Film frames slid into a cassette must all come to rest at the same depth. This piece, one on each side wall, stops them; 2,000 a year.

Datum: x back from the mouth, z up from the seat, t outward from the wall's inner face.

- Seat in the wall: centred at x 310, z 95.5, 10.3 wide and 138 long with 4 mm corner radii, its floor at t 8. Ribs between the frames end at t 0.
- Two M3 screws come through the floor at z 45.5 and 145.5 and reach 6.2 mm in.
- Frames: thirteen, 1.5 thick, undersides from z 32 to 152. Their rear shoulders are arcs of radius 200 about x 194.1, 183 mm inboard of the inner face.

At a 3 g jolt the frames press on it with 186 N in all, square to the arc. Their edges mustn't be nicked. It gets wet in rinsing.

The screw line lies well behind the place where the frames' shoulders pass close to the wall. A plain bar there would have to be 26 mm thick to reach them. An L section does it with 12: a foot 10 mm wide fills the seat, and a lip 3.5 mm thick reaches 29 mm forward of the screws, 0.5 mm clear of the ribs.

The section is extruded in 6063-T6 and sawn to 130 mm, which covers all thirteen levels. The lip's edge is rounded to 3 mm, so the frames meet a smooth line; its place from the foot sets their depth.

Of the 186 N, 167 N pushes the lip toward the wall, 22 mm ahead of the foot: 3,700 N·mm / 265 mm³ = 14 MPa. The M3 threads are blind, 7.5 mm deep, so nothing breaks through on the frames' side.

CAD program (build123d, mm):

```python
"""Rear stop. Lies on its seat, its length along y, the lip toward -x."""

from build123d import *

SLOTS, PITCH, FIRST_SLOT = 13, 10, 32
SLOT_W = 7
SLOT_FLOORS = [FIRST_SLOT + i * PITCH for i in range(SLOTS)]
M3_TAPPED = (3, 2.5, 7.5, 9.5)
SMALL_SCREWS_Z = [SLOT_FLOORS[i] + SLOT_W / 2 for i in (1, -2)]  # in the middle of a groove
STOP_W = 10
STOP_T = 12
STOP_L = 130
STOP_R = 3
LIP_REACH, LIP_T = 29, 3.5  # the lip reaches forward from the screws, over the ribs
STOP_Z = sum(SMALL_SCREWS_Z) / 2
HANGING = (Align.CENTER, Align.CENTER, Align.MAX)


def tapped_hole(thread, core, thread_depth, core_depth):
    """A blind tapped hole, from z = 0 down."""
    with BuildPart() as hole:
        Cylinder(thread / 2, thread_depth, align=HANGING)
        Cylinder(core / 2, core_depth, align=HANGING)
    return hole.part


def stop_section():
    """Corners of the extruded section, as (x, z)."""
    under = STOP_T - LIP_T
    return [(STOP_W / 2, 0), (STOP_W / 2, STOP_T), (-LIP_REACH, STOP_T), (-LIP_REACH, under), (-STOP_W / 2, under), (-STOP_W / 2, 0)]


with BuildPart() as stop:
    with BuildSketch(Plane.XZ):
        Polygon(*stop_section(), align=None)
    extrude(amount=STOP_L / 2, both=True)
    fillet(stop.edges().filter_by(Axis.Y).group_by(Axis.Z)[-1], STOP_R)
    with Locations([Plane((0, z - STOP_Z, 0), z_dir=(0, 0, -1)) for z in SMALL_SCREWS_Z]):
        add(tapped_hole(*M3_TAPPED), mode=Mode.SUBTRACT)

result = stop.part
```
